A drone needs a little more side area behind its centre of mass, below the tail cone. The fin gets knocked when the aircraft is packed.

Take the front belly hole as x = 0, counting aft, with heights from the fuselage axis.

- Belly: two 6.4 mm holes on the centre line, 90 mm apart, through 1 mm skin. The belly lies 73 below the axis at x = 5 and 51 below at x = 145, with half-widths of 70 and 52.
- Side area below the belly: at least 0.01 m².
- A propeller turns behind; nothing may pass x = 190.
- Ground clearance: nothing lower than 165 below the axis.
- Load: about 5 N sideways at 100 km/h.
- Rain, sun, −10 to 45 °C.
- 150 a year.

Five newtons hardly loads a fin, so mass and fit to the curved belly decide. I print it hollow in nylon powder with 0.9 mm walls, then fill and paint it. The lowest 25 mm and the trailing edge are solid. A mould for 150 a year would not pay.

The section is a symmetrical aerofoil up to 16 mm thick, which gives the thin walls their stiffness. The leading edge sweeps back so that a knock slides off. The tip ends 150 below the axis and 181 behind the front peg, inside both limits. The area is about 0.012 m².

The top is cut to the belly's own curve, less a 0.12 mm glue line, and the hollow is open there, which also lets the powder out. Two 6 mm pegs locate it and stand 4 mm above the belly's outer face, so they pass right through the skin. A 2 mm wall inside the fin backs each peg.

The part in CadQuery (millimetres):

```python
"""Fin. x points forward, with the front belly hole at x = -675; z points up from the fuselage's axis, which lies in the chord plane."""

import math
import cadquery as cq

GLUE = 0.12  # glue line between a skin and what it covers
HULL = (  # x, half width, depth below the chord plane
    (-920, 17, 16),
    (-862, 36, 34),
    (-820, 52, 51),
    (-680, 70, 73),
    (-500, 89, 92),
    (-300, 116, 105),
)
CREST = 0.3  # thickest place of every aerofoil, as a part of its chord
TIP_WALL = 0.9
BLUNT = 0.9  # trailing edges of sintered pieces
PEG_D = 6
FIN = [(-30, -590, -835), (-65, -625, -842), (-100, -685, -849), (-125, -750, -854), (-142, -800, -856), (-150, -826, -852)]  # z, leading edge, trailing edge
FIN_HALF, FIN_PEGS = 8, (-675, -765)


def faired(rows, x):
    """A table's values at x, on curves that pass through its rows and never overshoot them."""
    k = sum(row[0] <= x for row in rows[1:-1])
    step = rows[k + 1][0] - rows[k][0]
    t, values = (x - rows[k][0]) / step, []
    for i in range(1, len(rows[0])):
        rate = [(rows[j + 1][i] - rows[j][i]) / (rows[j + 1][0] - rows[j][0]) for j in (max(k - 1, 0), k, min(k + 1, len(rows) - 2))]
        p, q = (2 * a * b / (a + b) if a * b > 0 else 0 for a, b in zip(rate, rate[1:]))
        values.append((1 - t) ** 2 * ((1 + 2 * t) * rows[k][i] + t * step * p) + t * t * ((3 - 2 * t) * rows[k + 1][i] + (t - 1) * step * q))
    return values


def crossing(f, inside, outside):
    """Where f rises through 0 between two places."""
    for _ in range(26):
        middle = (inside + outside) / 2
        inside, outside = (middle, outside) if f(middle) < 0 else (inside, middle)
    return inside


def foil_height(x, front, back, high):
    """Height of an aerofoil with an elliptic nose and a tapering back."""
    part = (front - x) / (front - back)
    nose, u = max(1 - part / CREST, 0), max(part - CREST, 0) / (1 - CREST)
    return high * (front - back) * (math.sqrt(max(1 - nose * nose, 0)) - u * u * (1.5 - 0.5 * u))


def foil_points(front, back, high, count=18):
    """One side of an aerofoil from nose to back as (x, height)."""
    points = [(front, 0)]
    for k in range(1, count + 1):
        x = front - (front - back) * (1 - math.cos(k * math.pi / 2 / count))
        points.append((x, foil_height(x, front, back, high) if k < count else 0))
    return points


def curve(points):
    return cq.Edge.makeSpline([cq.Vector(*p) for p in points], parameters=list(range(len(points))))


def band(first, second):
    """Two smooth lines that run side by side, joined at their ends."""
    ends = [cq.Edge.makeLine(cq.Vector(*first[k]), cq.Vector(*second[k])) for k in (0, -1) if math.dist(first[k], second[k]) > 1e-6]
    return cq.Wire.assembleEdges([curve(first), curve(second), *ends])


def foil(z, front, back, high, wall=0.0):
    """A whole aerofoil section at height z. With wall: the room inside it."""
    chord, start, end = front - back, front - 5 * wall, back + 1.3 * wall / (2 * high)
    edge = 0 if wall else BLUNT / 2
    points = foil_points(start, end, (high * chord - wall) / (start - end))
    return band(*([(x, side * (h + edge * ((start - x) / chord) ** 4), z) for x, h in points] for side in (1, -1)))


def hull_measure(x, y, z):
    """Below 0 inside the fuselage's lower half, which has elliptic sections."""
    half, below = faired(HULL, x)
    return (math.hypot(y / half, z / below) - 1) * half


def hull_depth(x, y, gap=0.0):
    """How far below the chord plane the fuselage's skin lies, or a surface that far outside it."""
    y = abs(y)

    def measure(z):
        m = hull_measure(x, y, z)
        if not gap:
            return m
        rise = math.hypot(hull_measure(x + 0.01, y, z) - m, hull_measure(x, y + 0.01, z) - m, hull_measure(x, y, z + 0.01) - m) / 0.01
        return m - gap * rise

    return crossing(measure, 0, 200)


def hull_patch(middle, length, width, gap, count=48, points=12):
    """The fuselage's belly with a gap around it, from the chord plane down, over a rectangle."""
    sections = []
    for k in range(count + 1):
        x = middle + length * (k / count - 0.5)
        row = [(x, width * (0.5 - j / points), 0) for j in range(points + 1)]
        sections.append(band([(x, y, -hull_depth(x, y, gap)) for x, y, _ in row], row))
    return cq.Workplane(obj=cq.Solid.makeLoft(sections))


def fin_body(inset=0.0):
    rows = FIN[:-2] if inset else FIN
    sections = [foil(z, front, back, min(FIN_HALF / (front - back), 0.06), inset) for z, front, back in rows]
    return cq.Workplane(obj=cq.Solid.makeLoft(sections))


room = fin_body(TIP_WALL)
for x in FIN_PEGS:
    room = room.cut(cq.Workplane(origin=(x, 0, -55)).box(2, 40, 110))

result = fin_body().cut(room).cut(hull_patch(-725, 290, 24, GLUE))
for x in FIN_PEGS:
    result = result.union(cq.Workplane(origin=(x, 0, 4 - hull_depth(x, 0))).circle(PEG_D / 2).extrude(-14))
```
